Between the drive pinion and the roller gear of a pool robot's track sits an idler that runs in open pool water at 56 rpm, both ways. Pinion (17 teeth) and roller gear (30 teeth) have module 2 and 20° teeth 11 mm wide, lie on one straight line at 39 and 52 mm from the idler's axis, and are moulded with 0.6° of draft, thick end inboard. The idler turns on a fixed stainless sleeve of 12 mm diameter, between faces 11.8 mm apart; a jammed track puts 147 N on each mesh. 60,000 a year.

The two centre distances fix 22 teeth. Acetal suits water, because it swells too little to close the mesh, and it runs on stainless without grease.

On a straight line the two tooth forces add, so the bore carries 294 N in a jam: 294 / (12 × 11) = 2.2 MPa. A tooth root sees about 147 / (11 × 2 × 0.33) = 20 MPa. The bore's pressure is modest for a short stall. The root's stress hangs on its corners: sharp ones can triple it to about 60 MPa, near acetal's yield. So the roots have a radius of 0.5 mm, which fits into the clearance under the mates' tips and brings the peak down to about 30 MPa.

The gear is injection moulded, so its teeth need draft. Its thick end faces outboard, against that of its mates. The flanks then lie on each other over the full 11 mm, as long as the gear sits square on its sleeve; with all the thick ends on one side, they would touch only there.

A ring-shaped recess leaves a 2.5 mm rim under the teeth, a hub wall of about the same, and a 2.8 mm web, so that no thick section sinks. The bore is 12.3 mm across, which keeps 0.3 mm of play for water and grit. It is straight, as the sleeve is: with 0.6° of draft in the bore, the gear would tip by up to that angle under load, and bore and flanks would bear mostly at their outboard ends. Straight, it spreads the load over the full 11 mm as reckoned above; acetal comes off so short a polished core without draft.

CAD program (FreeCAD, mm):

```python
"""Idler gear."""

import math

import FreeCAD as App
import Part
from FreeCAD import Vector

DRAFT = 0.6  # teeth; the bore has none
WET_PLAY = 0.3
MODULE = 2
BACKLASH = 0.2
ROOT_R = 0.5  # in the corners at the teeth's roots; it stays below the mates' tips
GEAR_W = 11
IDLER_TEETH = 22
IDLER_SLEEVE, IDLER_HUB_D = (10, 12, 12), 17  # bore, outside, length


def slope(degrees):
    return math.tan(math.radians(degrees))


def polar(r, degrees):
    return Vector(r * math.cos(math.radians(degrees)), r * math.sin(math.radians(degrees)), 0)


def gear_outline(teeth, less):
    """Involute teeth, 20 degrees, the first on +x; less thins them all round, for draft."""
    pitch = MODULE * teeth / 2
    base, tip, root = pitch * math.cos(math.radians(20)), pitch + MODULE - less, pitch - 1.25 * MODULE - less
    involute = lambda r: math.tan(a := math.acos(min(base / r, 1))) - a
    half = lambda r: math.degrees((math.pi * MODULE / 2 - BACKLASH / 2 - 2 * less) / (2 * pitch) + involute(pitch) - involute(r))
    radii = [max(base, root + 0.5) + (tip - max(base, root + 0.5)) * f for f in (0, 0.15, 0.4, 0.7, 1)]
    foot = half(radii[0]) + math.degrees(0.25 / root)

    # Root fillet, tangent to the straight foot of the flank and to the root circle
    corner = polar(root, foot)
    along = (polar(radii[0], half(radii[0])) - corner).normalize()
    offset = corner + Vector(-along.y, along.x, 0) * ROOT_R
    reach = offset.dot(along)
    t = math.sqrt(reach ** 2 - offset.dot(offset) + (root + ROOT_R) ** 2) - reach
    centre = offset + along * t
    on_flank = corner + along * t
    on_root = centre * (root / (root + ROOT_R))
    middle = centre + (on_flank + on_root - centre * 2).normalize() * ROOT_R
    root_angle = math.degrees(math.atan2(on_root.y, on_root.x))

    flip = lambda p: Vector(p.x, -p.y, 0)
    lower, upper = Part.BSplineCurve(), Part.BSplineCurve()
    lower.interpolate([polar(r, -half(r)) for r in radii])
    upper.interpolate([polar(r, half(r)) for r in radii[::-1]])
    tooth = [
        Part.Arc(flip(on_root), flip(middle), flip(on_flank)),
        Part.LineSegment(flip(on_flank), polar(radii[0], -half(radii[0]))),
        lower,
        Part.Arc(polar(tip, -half(tip)), Vector(tip, 0, 0), polar(tip, half(tip))),
        upper,
        Part.LineSegment(polar(radii[0], half(radii[0])), on_flank),
        Part.Arc(on_flank, middle, on_root),
        Part.Arc(on_root, polar(root, 180 / teeth), polar(root, 360 / teeth - root_angle)),
    ]
    edges = [curve.toShape() for curve in tooth]
    return Part.Wire([edge.rotated(Vector(0, 0, 0), Vector(0, 0, 1), 360 * k / teeth) for k in range(teeth) for edge in edges])


def gear_blank(teeth, thick_end):
    """The idler's draft runs against that of its two mates, so that their flanks lie on each other over the whole width."""
    outlines = [gear_outline(teeth, abs(thick_end - z) * slope(DRAFT)).translated(Vector(0, 0, z)) for z in (0, GEAR_W)]
    return Part.makeLoft(outlines, True, True)


def gear_rim(teeth):
    return MODULE * (teeth - 2.5) - 5


def make_idler():
    blank = gear_blank(IDLER_TEETH, GEAR_W)
    rim_r, hub_r, depth = gear_rim(IDLER_TEETH) / 2, IDLER_HUB_D / 2, GEAR_W - 2.8
    recess = Part.makeCone(rim_r, rim_r - 0.2, depth).cut(Part.makeCone(hub_r + 0.2, hub_r + 0.4, depth))
    bore = Part.makeCylinder((IDLER_SLEEVE[1] + WET_PLAY) / 2, GEAR_W)  # straight, to bear on the sleeve over its whole length
    return blank.cut(recess).cut(bore)


result = make_idler()
Part.show(result)
```
